Job: cover the leads where a drone's arm enters its motor pod. One piece covers the upper side down to the arm's mid-height, and the same piece turned over must serve below. 800 a year.

Datum: rotor axis and arm centreline, distances inward along the arm. The arm is a tube 30 mm wide and 35 mm high, with 7 mm corner radii. The pod's end face is 30 mm in, 81 mm wide and 56 mm high. A motor 88 mm across sits on the pod's top and another on its underside; both overhang this face by 14 mm. Leads leave the tube through a 20 mm hole in each side, 74 mm in, and loop to the controllers, whose lead ends sit 29 mm in and 28 mm to each side. The tube's top and underside each have M3 threaded inserts on the centreline at 48 and 106 mm, with heads 0.8 mm proud.

It carries only rotor wash and handling, but lives in sun, rain and washing spray.

Eight hundred identical pieces a year justify a mould, and ASA stands the sun. The shape is a faceted shell with 1.5 mm walls, 84 mm wide at the pod and 37 mm at the arm, so the leads have most room where they spread to the controllers. It ends 128 mm in, well past the lead hole. At the pod it reaches 27.5 mm from the centreline, which leaves 0.5 mm to the motor.

Everything draws in one direction, upward from the split, so the tool needs no slides. The sides lean 3°. So does the narrow end, because core and cavity shut on each other there to form the opening for the arm, with 0.3 mm of play at the top. The opening's sides lean 1°, so beside the arm the play grows to 0.6 mm at the split.

Two wells bring the screw heads down to the inserts. Their floors are 1.6 mm thick and rest on the inserts' heads, so tightening doesn't bend the shell. The wells open by 1° of draft. Inside corners have 1 mm radii, and 0.5 mm at the wells.

The edge stops 0.2 mm short of mid-height, so two pieces never fight each other.

The model, in CadQuery:

```python
"""Fairing half. The origin is where the rotor axis meets the arm's centreline; x runs outward along the arm, so distances inward are negative."""

import math
import cadquery as cq

SEAM = 0.2
ARM_W = 30
ARM_H = 35
ARM_R = 7
POD_L = 60
FAIRING_WALL, FAIRING_FILLET = 1.5, 1  # moulded walls and their inside corners
DRAFT, SHUT_OFF = 1, 3  # of cored holes, and of edges at which cavity and core shut on each other
FAIRING = [(-POD_L / 2 - SEAM, 42, 27.5, 6), (-128, 18.5, 20.5, 5)]  # x, half width, half height, bevel
FAIRING_SCREWS, WELL_FLOOR, WELL_FILLET = (-106, -48), 1.6, 0.5
CLEAR = {3: 3.4, 4: 4.5, 5: 5.5, 6: 6.6}
RIVET_HEAD = (8, 0.8)


def faceted(rows, wall=0, lean=0):
    """An eight-sided pod fairing through rows, its sides leaning in from the middle; with a wall, its room, open at the first row."""
    sections = []
    for k, (x, w, h, bevel) in enumerate(rows):
        if k == len(rows) - 1:
            back = wall / abs(x - rows[k - 1][0])
            x, w, h, bevel = (a + back * (b - a) for a, b in zip(rows[k], rows[k - 1]))
        w, h, bevel = w - 1.1 * wall, h - wall, bevel - 0.6 * wall
        top = w - lean * (h - bevel)
        quarter = [(w, 0), (top, h - bevel), (top - bevel, h)]
        upper = quarter + [(-y, z) for y, z in reversed(quarter)]
        lower = [(y, -z) for y, z in reversed(upper[1:-1])]
        sections.append(cq.Wire.makePolygon([cq.Vector(x, y, z) for y, z in upper + lower], close=True))
    return cq.Workplane(obj=cq.Solid.makeLoft(sections, True))


def tapered(d, length, x, z):
    """A cored hole that widens upward by the mould's draft from d at z."""
    return cq.Solid.makeCone(d / 2, d / 2 + length * LEAN, length, cq.Vector(x, 0, z))


LEAN, SHUT_LEAN = math.tan(math.radians(DRAFT)), math.tan(math.radians(SHUT_OFF))
FAIRING_SEAT = ARM_H / 2 + RIVET_HEAD[1]


def fairing_body(wall):
    """Half a fairing as a solid; with a wall, the room inside it."""
    end = FAIRING[-1][0] + wall
    half = (
        cq.Workplane("XZ")
        .polyline([(end + SHUT_LEAN * SEAM, SEAM), (0, SEAM), (0, 40), (end + SHUT_LEAN * 40, 40)])
        .close()
        .extrude(60, both=True)
    )
    body = faceted(FAIRING, wall, SHUT_LEAN).intersect(half)
    if wall:
        body = (
            body.edges()
            .filter(lambda e: e.Center().z > SEAM + wall and e.Center().x < FAIRING[0][0] - wall)
            .fillet(FAIRING_FILLET)
        )
    for x in FAIRING_SCREWS:  # screw wells
        body = body.cut(tapered(6.4 + 1.4 * wall, 14, x, FAIRING_SEAT + (0 if wall else WELL_FLOOR)))
    if wall:
        rims = [e for well in body.faces(">Z").val().innerWires() for e in well.Edges()]
        body = body.newObject(rims).fillet(WELL_FILLET)
    return body


w, h = ARM_W / 2 + 0.3, ARM_H / 2 + 0.3
notch = (
    cq.Workplane("YZ", origin=(FAIRING[-1][0], 0, 0))
    .polyline([(w + LEAN * h, 0), (w, h), (-w, h), (-w - LEAN * h, 0)])
    .close()
    .extrude(6)
    .edges("|X")
    .edges(">Z")
    .fillet(ARM_R)
)
screw_holes = (
    cq.Workplane("XY", origin=(0, 0, FAIRING_SEAT))
    .pushPoints([(x, 0) for x in FAIRING_SCREWS])
    .circle(CLEAR[3] / 2)
    .extrude(WELL_FLOOR)
)

result = fairing_body(0).cut(fairing_body(FAIRING_WALL)).cut(notch).cut(screw_holes)
```
